Design the main front of a battery module: an air grille at left that also carries a gloss panel and badge at right. It comes off by hand. Millimetres from the front face's middle: x right, z up, y back.

- Steel case: 432 x 85.5, front edge y 32; rack opening 450 x 88.9.
- Gloss panel: 2.5 thick shell from x 69.3; screw bosses at x 160/180, z ±27, y 9.5.
- Badge: 74 square, middle x 113.5, rim y 9.5; two hooks, 10 wide and 28 from its middle, grip at y 12. It must also fit turned a quarter.
- Left latch: seat y 9.5, screws x -204, z ±10; its 31 high paddle needs finger room through the side, y 14 to 29.
- Front frame: locating hole 5.8 x 5.4 at x -205, z 33.5, y 32.

Battery gas needs 0.6 cm². Indoors, IP20, near 48 V wiring; 4,000 a year.

Grille, latch seat, peg and carrier all come out of one mould, so this is an injection moulding. PC-ABS V0 suits a part close to live wiring. The skin is 2.5 mm, and the outside has 2° of draft for a straight pull.

The 82 vents are 20 x 6.4 mm. At about 1 cm² each they open some 80 cm², while 6.4 mm still keeps a finger out.

At x 69 the front steps back to a carrier plate at y 9.5, which runs on behind the gloss panel to x 190. The panel's screws enter from behind, so none shows. Four windows of 3 x 10.4 mm, a quarter turn apart, take the badge's two hooks either way.

The left side has a notch 54 mm high, which leaves 11.5 mm above and below the paddle for a finger. It is open to the rear, so it needs no slide in the mould.

The peg is a cross with 2 mm arms, which avoids a thick lump. It reaches 11 mm past the steel's edge, and its point finds the hole from 2 mm off.

The model, in build123d:

```python
"""Bezel."""

from math import radians, tan
from build123d import *

DEPTH = 500
T = 1.21
FRONT = 32  # where the steel begins
BEZEL_W, BEZEL_H, CORNER, DRAFT, SKIN = 433, 86.5, 10, 2, 2.5
SEAM_X, BORDER_X = 69, -203
VENT_X, VENT_COLUMNS, VENT_PITCH = -190.5, 11, (24.6, 10.1)
VENT_L, VENT_H, VENT_FLAT, VENT_TIP = 20, 6.4, 11, 1.6
INSERT_X = 113.5
NOTCH_Y = 12
NOTCH_H = 54
SEAT = 9.5  # depth of the bosses, of the carrier behind the gloss panel and of the insert
CARRIER_END, HOOK_X = 190, 28
CARRIER_SCREWS = [(x, z) for x in (160, 180) for z in (-27, 27)]
LATCH_X, LATCH_Z = 204, 10  # its screws
PEG_X, PEG_Z, PEG, PEG_L = 205, 33.5, (5.6, 2), 11
UP = (Align.CENTER, Align.CENTER, Align.MIN)
BACKWARD = Rot(-90, 0, 0)


def holes(places, d, depth=T):
    with Locations(*places):
        Cylinder(d / 2, 2 * depth, mode=Mode.SUBTRACT)


def on_rear(x, z, y=DEPTH):
    return Pos(x, y, z) * BACKWARD


def bezel_form(inset=0, face=None, x=(-BEZEL_W, BEZEL_W)):
    """The bezel's drafted outside, or what lies inset from it, from its face back to the steel."""
    face = inset if face is None else face
    with BuildPart() as p:
        with BuildSketch(Plane.XZ.offset(-FRONT)):
            Rectangle(BEZEL_W - 2 * inset, BEZEL_H - 2 * inset)
        extrude(amount=FRONT - face, taper=DRAFT)
        fillet(p.edges().filter_by(Axis.Z).group_by(Axis.Y)[0], CORNER - inset)
        fillet([e for e in p.edges() if e.center().Y < FRONT - 1 and abs(e.center().Z) > 1], 0.8 if inset else 0.4)
        with Locations(Pos(sum(x) / 2, 0) * Rot(0, 0, -0.6)):  # cut ends are drafted too
            Box(abs(x[1] - x[0]), 3 * FRONT, 2 * BEZEL_H, mode=Mode.INTERSECT)
    return p.part


def bosses(points):
    with Locations([on_rear(x, z, SKIN) for x, z in points]):
        Cone(3, 2.9, SEAT - SKIN, align=UP)
    holes([on_rear(x, z, SEAT) for x, z in points], 2.3, SEAT - 1.8)


def bezel_end(side, seam):
    """The shell from the seam to one end, with the latch's notch and bosses, and a peg for the frame."""
    span = (seam, side * BEZEL_W)
    with BuildPart() as webs:  # under the latch's foot, and from the peg to the end wall
        for z, top in ((0, SEAT), (PEG_Z, FRONT - 0.5)):
            with BuildSketch(Plane(on_rear(side * (PEG_X + 4), z, SKIN))):
                Rectangle(16, PEG[1])
            extrude(amount=top - SKIN, taper=0.5)
        add(bezel_form(1), mode=Mode.INTERSECT)
    with BuildPart() as peg:  # a pointed cross, which finds its hole from 2 off
        length = FRONT + PEG_L - SKIN
        with BuildSketch(), PolarLocations(0, 2, angular_range=180):
            Rectangle(*PEG)
        extrude(amount=length, taper=0.5)
        Cone(0.5 + length * tan(radians(25)), 0.5, length, align=UP, mode=Mode.INTERSECT)
    with BuildPart() as p:
        add(bezel_form(x=span))
        add(bezel_form(SKIN, x=span), mode=Mode.SUBTRACT)
        with BuildSketch(Plane.XZ.offset(-FRONT)), Locations((side * BEZEL_W / 2, 0)):
            Rectangle(10, NOTCH_H)
        extrude(amount=FRONT - NOTCH_Y, taper=1, mode=Mode.SUBTRACT)
        add([webs.part, on_rear(side * PEG_X, PEG_Z, SKIN) * peg.part])
        bosses([(side * LATCH_X, z) for z in (-LATCH_Z, LATCH_Z)])
    return p.part


NEST = SKIN + 0.2  # the carrier lies this far inside the gloss panel
VENTS = [(VENT_X + c * VENT_PITCH[0], (r - 3 - c % 2 / 2) * VENT_PITCH[1])
         for c in range(VENT_COLUMNS) for r in range(7 + c % 2)]

quarter = [(VENT_L / 2, VENT_TIP / 2), (VENT_FLAT / 2, VENT_H / 2)]
half = quarter + [(-x, z) for x, z in reversed(quarter)]
with BuildPart() as carrier:
    add(bezel_form(x=(SEAM_X - SKIN, SEAM_X)))
    add(bezel_form(NEST, SEAT, (SEAM_X, CARRIER_END)))
    add(bezel_form(NEST + 1.5, SEAT + SKIN), mode=Mode.SUBTRACT)
    holes([on_rear(x, z, SEAT) for x, z in CARRIER_SCREWS], 3.3, SKIN)
    with Locations(on_rear(INSERT_X, 0, SEAT)), PolarLocations(HOOK_X - 1.4, 4):  # the insert can be turned for tower use
        Box(3, 10.4, 2 * SKIN, mode=Mode.SUBTRACT)
with BuildPart() as vent:
    with BuildSketch(Plane.XZ):
        Polygon(*half, *[(-x, -z) for x, z in half], align=None)
    extrude(amount=-SKIN, taper=DRAFT)
with BuildPart() as p:
    add([bezel_end(-1, SEAM_X), carrier.part])
    with Locations([(x, 0, z) for x, z in VENTS]):
        add(vent.part, mode=Mode.SUBTRACT)
    with BuildSketch(Plane.XZ):  # the fine line round the grille
        for inset, mode in ((0, Mode.ADD), (0.6, Mode.SUBTRACT)):
            with Locations((BORDER_X - 0.3 + inset, 0)):
                Rectangle(SEAM_X - BORDER_X + 1, 82.4 - 2 * inset, align=(Align.MIN, Align.CENTER), mode=mode)
    extrude(amount=-0.4, mode=Mode.SUBTRACT)

result = p.part
```
